Background: the forearm of a camera arm may only swing so far about its elbow. A stop block on its side runs in a track in the idler drum beside it, and this part carries the block. Positions are from the elbow axis, with X along the forearm.

Requirements:
- The forearm is an aluminium box, 90 mm high with 3 mm walls. It has M6 threaded inserts at (50, ±32) and (69, ±24) mm.
- A bearing hub 72 mm across comes through the same wall, round the axis.
- The block has two M8 screws at (63.2, ±10) mm.
- The drum's face is 11.5 mm from the forearm, and turns relative to it. Screw heads stand out of it from 86 mm radius.
- Hauling on the grip with 250 N, 1140 mm from the elbow, puts 4.5 kN on the block, across the forearm.
- Thirty a year.

A 3 mm aluminium wall gives an M8 thread little more than two turns, too few for a block that takes 4.5 kN. The plate gives them 8 mm of steel and spreads the force over four M6 screws.

Those screws lie round the block, with their centre only about 4 mm from the line of the push. So they share it almost equally, at 1.1 to 1.2 kN each. Their heads are countersunk, because the drum turns 3.5 mm above the plate.

The outline follows its neighbours. It starts 40 mm from the axis, 4 mm clear of the hub, and ends at 80 mm. It is 84 mm wide, so it stays on the 90 mm side of the tube. The outer corners are cut off, which keeps the whole plate within 84 mm of the axis and inside the drum's screw heads.

S235 sheet is laser-cut to this shape, then countersunk and tapped.

The model, in CadQuery:

```python
"""Cross plate. Carries the forearm's stop block."""

from math import asin, cos, degrees, radians, sin
import cadquery as cq

CLEARANCE = {4: 4.5, 5: 5.5, 6: 6.6, 8: 9, 10: 11, 12: 13.5, 16: 17.5}
SUNK_HEAD = 2.24
STOP_R = 64
STOP_PITCH = 20
STOP_PLATE = 8
CROSS_BOLTS = [(x, side * y) for x, y in ((50, 32), (69, 24)) for side in (1, -1)]


def polar(r, angle):
    return r * cos(radians(angle)), r * sin(radians(angle))


STOP_HALF = degrees(asin(STOP_PITCH / 2 / STOP_R))
STOP_BOLTS = [polar(STOP_R, side * STOP_HALF) for side in (1, -1)]

plate = (
    cq.Workplane("XY")
    .polyline([(40, -42), (66, -42), (80, -24), (80, 24), (66, 42), (40, 42)])
    .close()
    .extrude(STOP_PLATE)
    .edges("|Z and (not <X)")
    .fillet(6)
    .edges("|Z and <X")
    .fillet(4)
    .faces(">Z")
    .workplane(origin=(0, 0, STOP_PLATE))
    .pushPoints(CROSS_BOLTS)
    .cskHole(CLEARANCE[6], SUNK_HEAD * 6, 90)
    .faces(">Z")
    .workplane(origin=(0, 0, STOP_PLATE))
    .pushPoints(STOP_BOLTS)
    .hole(8)
)

result = plate
```
